Inside the head of a serving robot, a touch screen must be fixed to a bracket that stands on the mast. This part joins the two. Origin midway between the bracket's four nuts, seen from behind.
- Bracket: M4 nuts at 124 mm to each side, 22 mm above and below.
- Screen: 650 g, with four M4 threads on a 75 mm square whose middle is 2 mm above the origin.
- The screen's cable socket points rearward, between 60 and 68 mm above the origin, and must stay open.
- Guests press the screen with up to 20 N.
- The head's shell leaves 145 mm to each side.
- Screen and plate go in together from the front.
- Sixty a year, dry and out of sight.

Screen and bracket both offer flat faces, so a flat plate is enough: 2 mm aluminium 5052, laser cut with all its holes and left bare.

It is 272 mm wide, to reach past the bracket's nuts. In the middle it is 95 mm high, which gives the screen's upper holes 8 mm to the edge and stops 12.5 mm short of the cable socket. Towards the ends it narrows to 70 mm. All eight holes are 4.5 mm, so the M4 screws have some play for lining up the screen.

A 50 mm square window in the middle makes the weakest section: 45 mm of plate, or 45 × 2² / 6 = 30 mm³. A 20 N press in the middle of the screen gives 10 N × 86.5 mm there, which is 29 MPa.

The model, in CadQuery:

```python
"""Screen plate."""

import cadquery as cq

WINDOW_Z = 2
VESA = 75
BRACKET_T = 2
BRACKET_H = 70
BRACKET_END = 136
EAR_SCREWS = (248, 44)
SCREEN_PLATE_H = 95
CLEAR = {3: 3.4, 4: 4.5, 5: 5.5, 6: 6.6, 8: 9}


x, y = BRACKET_END, SCREEN_PLATE_H / 2
half = [(VESA, -y), (x, -BRACKET_H / 2), (x, BRACKET_H / 2), (VESA, y)]
window = cq.Workplane("XY").rect(50, 50).extrude(-BRACKET_T).edges("|Z").fillet(8)

plate = (
    cq.Workplane("XY")
    .polyline([*half, *[(-a, -b) for a, b in half]])
    .close()
    .extrude(-BRACKET_T)
    .edges("|Z")
    .fillet(5)
    .cut(window)
    .rarray(*EAR_SCREWS, 2, 2)
    .hole(CLEAR[4])
    .center(0, WINDOW_Z)
    .rarray(VESA, VESA, 2, 2)  # VESA 75
    .hole(CLEAR[4])
)

result = plate
```
